This plate is the body of a horizontal slide that carries the foot of a robot's main arm. Take the slide's centre as origin, x along the travel, y across, and z = 0 on the guide blocks' top faces.

Below it are four size 30 guide blocks, 97 long and 60 wide, at x = ±52, y = ±150, each with M8 threads on 40 x 40. One rail's blocks must be located sideways; the other's must find their own place. A ball nut's bracket, 140 wide, hangs under the middle with the screw's axis at z = -60. A grease distributor sits underneath at (-75, 88), with two M6 screws 26 apart along x and an M6 nipple fed from above.

On top stand two bearing lugs, their feet between about y = 100 and 120 on each side, with the arm's axis at z = 120. An emergency stop can put 25 kN on one lug. Sixty a year, in a dusty hall.

Lugs and nut bracket have to become one piece with the plate, so I use weldable S235, plasma-cut to 200 x 360 from 25 mm plate. The blocks' seats are milled only after welding, in one set-up, because welding would pull any earlier surface out of flat.

The seats are cut 5 mm deep, which leaves 20 mm over the blocks. Each cut ends in a step. On one side the step is at y = 120 and the blocks are pushed against it. On the other it is at 119, so those blocks have 1 mm of freedom and the rails do not fight each other.

The plate is weak at the step beside a loaded lug. If the load presses straight down, 25 kN x 30 mm = 750 N m bends a section of 200 x 20 there, which gives 56 MPa. A push along the travel would load single blocks harder, and is to be tested.

Sixteen 9 mm holes take the block screws from above. The distributor's two screws and its nipple come through the plate as well, so it can be greased from the top.

The model, in CadQuery:

```python
"""Carriage plate."""

import cadquery as cq

METRIC = {3: (5.5, 3, 2.5, 0.5, 3.4), 4: (7, 4, 3, 0.7, 4.5), 5: (8.5, 5, 4, 0.8, 5.5), 6: (10, 6, 5, 1, 6.6), 8: (13, 8, 6, 1.25, 9),
          10: (16, 10, 8, 1.5, 11), 12: (18, 12, 10, 1.75, 13.5), 16: (24, 16, 14, 2, 17.5)}
RAIL_Y = 150
BLOCK_W = 60
BLOCK_HOLES = 40
CARRIAGE_L = (200, 260)
BLOCK_SPAN = (104, 200)
CARRIAGE_W, CARRIAGE_T, PAD = 360, 20, 5  # the blocks' pads are milled into a 25 plate
DISTRIBUTOR_AT = [(25 - long / 2, 88) for long in CARRIAGE_L]
DISTRIBUTOR_BOLTS = (26, 0, 2, 1)


def moved(point, by):
    return point[0] + by[0], point[1] + by[1]


def grid(dx, dy, nx=2, ny=2):
    return [((i - (nx - 1) / 2) * dx, (j - (ny - 1) / 2) * dy) for i in range(nx) for j in range(ny)]


BLOCKS = [grid(span, 2 * RAIL_Y) for span in BLOCK_SPAN]
BLOCK_BOLTS = [[moved(block, p) for block in blocks for p in grid(BLOCK_HOLES, BLOCK_HOLES)] for blocks in BLOCKS]
PAD_EDGES = (RAIL_Y - BLOCK_W / 2, 1 + BLOCK_W / 2 - RAIL_Y)  # the blocks of one rail are pushed against their pad's edge
k = 0

plate = (
    cq.Workplane("XY")
    .box(CARRIAGE_L[k], CARRIAGE_W, CARRIAGE_T, centered=(True, True, False))
    .edges("|Z")
    .fillet(10)
)
# the full thickness is left between the pads
plate = plate.union(
    cq.Workplane("XY", origin=(0, PAD_EDGES[1], -PAD))
    .box(CARRIAGE_L[k], PAD_EDGES[0] - PAD_EDGES[1], PAD, centered=(True, False, False))
)
plate = (
    plate.faces(">Z")
    .workplane(origin=(0, 0, CARRIAGE_T))
    .pushPoints(BLOCK_BOLTS[k])
    .hole(METRIC[8][4])
    .pushPoints([moved(p, DISTRIBUTOR_AT[k]) for p in grid(*DISTRIBUTOR_BOLTS)])
    .hole(METRIC[6][4])
    .pushPoints([DISTRIBUTOR_AT[k]])
    .hole(6)  # for the grease nipple
)

result = plate
```
